One turn of a thumb wheel must move a microscope's lens 2.6 mm, then stop, and the lens must stay where it is left. Your part sits between the wheel and the lens.

It turns on a flat deck, our zero, about a fixed post 4.97 mm across. The post's head is 12.6 mm wide with its underside 5.2 mm up. Under the head goes a wave washer, 12.6 x 10 mm, which gives 15 N when it is 0.8 mm high. The lens is driven by a hardened 2 mm pin that sticks 2.1 mm out of the deck. It slides along a line through the post's axis, from 5.0 to 7.6 mm out, and a spring pulls it inward with 3.8 to 5.5 N.

The wheel is bonded over your part: its bore is 18.85 mm, from 3.1 to 6.0 mm up, where it meets an inner ledge. Greased, indoors, 3,000 a year.

A spiral track on the underside does all three jobs. Its centre line grows from 5.0 to 7.6 mm radius in one turn, drawn as four quarter circles that are simple to mill. It climbs at just under 5°, well below the friction angle of about 8.5° at 0.15, so the spring can't turn it back. The closed ends are the stops.

The track is 2.1 mm wide for the 2 mm pin, which leaves a 0.5 mm wall where start and end lie side by side. It is 2.4 mm deep, and the pin engages 1.8 mm without touching the floor.

Brass C360 runs well on a steel post and pin; it is turned, milled and blackened. A 7 mm hub, 0.3 mm high, keeps the rest of the face off the deck. On top, a 13 mm recess holds the washer with its floor at 4.4 mm, which sets the 0.8 mm working height. The 18.6 mm rim is knurled to key the wheel's adhesive.

The model, in CadQuery:

```python
"""Cam. Its rim is knurled for the wheel; the ends of its track stop it."""

import math

import cadquery as cq

EDGE = 0.25
CAM_D, CAM_H, CAM_HUB_D, CAM_HUB_L, CAM_SEAT, CAM_CUP_D = 18.6, 6, 7, 0.3, 4.4, 13
STROKE, TRACK_R, TRACK_W, TRACK_DEEP = 2.6, 6.3, 2.1, 2.4
POST_D = 5


def track_arcs():
    """One turn of the cam's spiral as four quarter circles about the corners of a square: centre, radius, first angle."""
    c = STROKE / 8
    corners = [(c, -c), (c, c), (-c, c), (-c, -c)]
    return [(centre, TRACK_R + (2 * k - 3) * c, 180 + 90 * k) for k, centre in enumerate(corners)]


def arc_point(arc, side, turn):
    """The point a turn along an arc of the track, set off to its side."""
    (x, y), radius, start = arc
    angle = math.radians(start + turn)
    return x + (radius + side) * math.cos(angle), y + (radius + side) * math.sin(angle)


def track():
    arcs = track_arcs()
    half = TRACK_W / 2
    groove = cq.Workplane("XY", origin=(0, 0, CAM_HUB_L)).moveTo(*arc_point(arcs[0], half, 0))
    # outer wall, round end, inner wall, round end
    for arc in arcs:
        groove = groove.threePointArc(arc_point(arc, half, 45), arc_point(arc, half, 90))
    x, y = arc_point(arcs[-1], 0, 90)
    groove = groove.threePointArc((x, y - half), arc_point(arcs[-1], -half, 90))
    for arc in reversed(arcs):
        groove = groove.threePointArc(arc_point(arc, -half, 45), arc_point(arc, -half, 0))
    x, y = arc_point(arcs[0], 0, 0)
    groove = groove.threePointArc((x, y + half), arc_point(arcs[0], half, 0))
    return groove.close().extrude(TRACK_DEEP)


cam = (
    cq.Workplane("XY")
    .circle(CAM_HUB_D / 2)
    .extrude(CAM_HUB_L)
    .faces(">Z")
    .workplane()
    .circle(CAM_D / 2)
    .extrude(CAM_H - CAM_HUB_L)
    .faces(">Z")
    .edges()
    .chamfer(EDGE)
    .faces(">Z")
    .workplane()
    .cboreHole(POST_D, CAM_CUP_D, CAM_H - CAM_SEAT)
    .cut(track())
)

result = cam
```
